Two ball bearings carry the overhung auger shaft of a mortar gun. This part keeps their outer rings apart.

- Both bearings are type 6000, 26 mm outside, in a common bore of 26.01 mm. The facing sides of their outer rings are 12 mm apart.
- A separate piece holds the inner rings at the same distance and turns with the shaft. It is 12.5 mm in diameter and must not be touched.
- Contact only on the outer rings' faces, never on the rubber shields.
- It passes thrust of up to 182 N from the front bearing to the rear one.
- It slides in by hand from the rear, and out again when bearings are changed.
- Sealed space, but damp is possible.
- One per gun: 4,000 a year.

A plain ring does the whole job, so it is parted from mild steel S235 tube, skimmed outside and faced to length, then zinc plated against damp.

The length, 12 mm, is the size that matters: it has to equal that of the inner piece, or the bearings would be loaded against each other. Both ends are therefore faced square.

The outside is 25.8 mm, about 0.1 mm clear a side in the bore, so it slides in and out by hand. The bore is 24 mm. That leaves a narrow rim, 0.9 mm wide, which bears on the outer rings near their edge, stays off the shields and is far from the turning piece inside. Strength doesn't decide the wall: 182 N over 70 mm² is 2.6 MPa.

The model, in OpenSCAD:

```openscad
// Bearing spacer.

$fn = 96;

spacer_d = 25.8;
spacer_bore = 24;
spacer_l = 12;  // the length spreads the bearings, so that the overhung auger clears the gun's barrel

eps = 0.01;

difference() {
    cylinder(d = spacer_d, h = spacer_l);
    translate([0, 0, -eps])
        cylinder(d = spacer_bore, h = spacer_l + 2 * eps);
}
```
